- Job: the syringe side of a single-use water filter. It locks to the syringe, spreads the sample over a membrane and closes the housing.
- Datum: middle of the socket's mouth; heights run toward the membrane.
- Syringe, ISO 80369-7 female lock: mouth 4.270–4.315 mm, 6% taper, at least 7.5 mm deep; hub at most 6.73 mm for 5.5 mm; 7.73–7.83 mm across lugs or thread.
- Membrane: 28 × 0.15 mm, near face at 11.4 mm, open to 26 mm diameter, heat-sealed outside that to the outlet half.
- Outlet half: stops at 11.4 mm; pilot 29.1 mm diameter, 0.5 mm long; above it a 29.6 mm face. The joint is tight and permanent.
- Outer ring, moulded on later: its tool seals on a flat at 9.3 mm, 25.6–26.4 mm diameter. Beyond 27.2 mm diameter, stay above 9.8 mm and within 32 mm diameter.
- Loads: 4.5 bar (300 N), no burst at 13.5 bar; 35 N pull; 0.15 N·m. Back suction must not tear the membrane.
- 2,000,000 a year; 5–45 °C.

This is an injection moulding in natural medical PP. A pair of side jaws frees the hub; I choose two lugs because the jaws' seam runs between them, where it would cross a thread. One pin forms the 4.29 mm socket, 8 mm deep, with no parting line across the seal.

The disc is an even 2 mm. Its flange is 1.4 mm, to leave room for the ring. Unaided, that flange, held only at the rim's bore, would see 0.75 × 0.45 × (14.6/1.4)² = 37 MPa at 4.5 bar, above its yield of about 30 MPa, so it relies on the ring. The 13.5 bar case needs a burst test.

The chamber is only 0.1 mm deep at the edge and 0.25 mm at the middle, so its floor catches the membrane under suction, except over the throat, which needs a test. Round it, a rounded bead 0.09 mm high bites the membrane's sealed band as a second seal.

The rim's bore is 29.2 mm, which guides the pilot with 0.05 mm a side and leaves the 29.6 mm face about 0.18 mm a side to melt in an ultrasonic weld.

The part in CadQuery (millimetres):

```python
"""Inlet half. Luer socket with two lugs, under a disc with the sealing bead and the weld rim. Origin: middle of the socket's mouth."""

from math import radians, tan
import cadquery as cq

DRAFT = tan(radians(0.75))
LUER_TAPER = 0.06  # on the diameter
SOCKET_D, SOCKET_L, SOCKET_LEAD = 4.29, 8, 0.25
THROAT_D, THROAT_ROUND = 2.4, 0.2  # the socket narrows beyond the syringe's reach
HUB_D = 6.5
LUG_SPAN, LUG_ROOT_W, LUG_TIP_W = 7.78, 3.4, 2.8
LUG_TIP_T, LUG_FLANK = 0.75, 25  # flank in degrees
OPEN_D = 26  # 5.3 cm2 of working area; outside it the membrane is heat-sealed to the outlet half
BEAD_D, BEAD_W, BEAD_H = 27.2, 0.6, 0.09  # bites the sealed edge by its whole height when the halves meet
WALL = 2
CONE_D = 25.6
ROOT_ROUND = 0.6
CHAMBER_EDGE_H, CHAMBER_H = 0.1, 0.25  # the floor stands clear of the membrane, and catches it in back flow
FLANGE_D, INLET_FLANGE_T, FLANGE_CHAMFER = 31.4, 1.4, 0.3
RIM_BORE, RIM_H = 29.2, 1.4
PILOT_LEAD = 0.1
SHUT_OFF = 0.4  # flat left bare round the disc, where the ring's mould seals
SEAT_Z = 11.4
DISC_Z = SEAT_Z - CHAMBER_EDGE_H - WALL
FLANGE_Z = SEAT_Z - INLET_FLANGE_T
RIM_Z = SEAT_Z + RIM_H
LIP_R = CONE_D / 2 + SHUT_OFF
STEP_R = LIP_R + (FLANGE_Z - DISC_Z) * DRAFT
RIM_R = FLANGE_D / 2 - (RIM_Z - FLANGE_Z) * DRAFT
INLET_EDGE = [(LIP_R, DISC_Z), (STEP_R, FLANGE_Z - FLANGE_CHAMFER), (STEP_R + FLANGE_CHAMFER, FLANGE_Z),
              (FLANGE_D / 2 - FLANGE_CHAMFER, FLANGE_Z), (FLANGE_D / 2, FLANGE_Z + FLANGE_CHAMFER),
              (RIM_R, RIM_Z - FLANGE_CHAMFER), (RIM_R - FLANGE_CHAMFER, RIM_Z)]


def bead_section():
    """The sealing bead on the inlet half's land, rounded so that it doesn't cut the membrane."""
    start, end = ((BEAD_D - BEAD_W) / 2, 0), ((BEAD_D + BEAD_W) / 2, 0)
    return cq.Sketch().arc(start, (BEAD_D / 2, BEAD_H), end).segment(end, start).assemble()


floor_z = SEAT_Z - CHAMBER_H
hub_l = floor_z - WALL
root, rim_root, throat = (HUB_D / 2 + hub_l * DRAFT, hub_l), (RIM_BORE / 2, SEAT_Z), (THROAT_D / 2, floor_z)
lug_root_t = LUG_TIP_T + (LUG_SPAN - HUB_D) / 2 * tan(radians(LUG_FLANK))

# Lugs: a collar with the thread's flank, trimmed to two ears
ears = (
    cq.Workplane("XY")
    .polyline([(SOCKET_D / 2, -LUG_ROOT_W / 2), (LUG_SPAN / 2, -LUG_TIP_W / 2),
               (LUG_SPAN / 2, LUG_TIP_W / 2), (SOCKET_D / 2, LUG_ROOT_W / 2)])
    .close()
    .extrude(lug_root_t)
    .mirror("YZ", union=True)
)
lugs = (
    cq.Workplane("XZ")
    .polyline([(SOCKET_D / 2 + SOCKET_LEAD, 0), (LUG_SPAN / 2, 0), (LUG_SPAN / 2, LUG_TIP_T),
               (HUB_D / 2, lug_root_t)])
    .close()
    .revolve(360, (0, 0, 0), (0, 1, 0))
    .intersect(ears)
)

# Hub, disc, flange, weld rim, land, chamber, throat and socket
points = [(SOCKET_D / 2 + SOCKET_LEAD, 0), (HUB_D / 2, 0), root, (CONE_D / 2, DISC_Z),
          *INLET_EDGE, (RIM_BORE / 2 + RIM_H * DRAFT, RIM_Z), rim_root, (OPEN_D / 2, SEAT_Z),
          (OPEN_D / 2 - CHAMBER_EDGE_H, SEAT_Z - CHAMBER_EDGE_H), throat,
          ((SOCKET_D - SOCKET_L * LUER_TAPER) / 2, SOCKET_L),
          ((SOCKET_D - SOCKET_LEAD * LUER_TAPER) / 2, SOCKET_LEAD)]
section = cq.Sketch().polygon([*points, points[0]])
for corner, radius in ((root, ROOT_ROUND), (rim_root, PILOT_LEAD), (throat, THROAT_ROUND)):
    section = section.reset().vertices(cq.selectors.NearestToPointSelector((*corner, 0))).fillet(radius)
body = cq.Workplane("XZ").placeSketch(section.reset()).revolve(360, (0, 0, 0), (0, 1, 0))

# Bead
bead = (
    cq.Workplane("XZ", origin=(0, 0, SEAT_Z))
    .placeSketch(bead_section())
    .revolve(360, (0, 0, 0), (0, 1, 0))
)

result = body.union(lugs).union(bead)
```
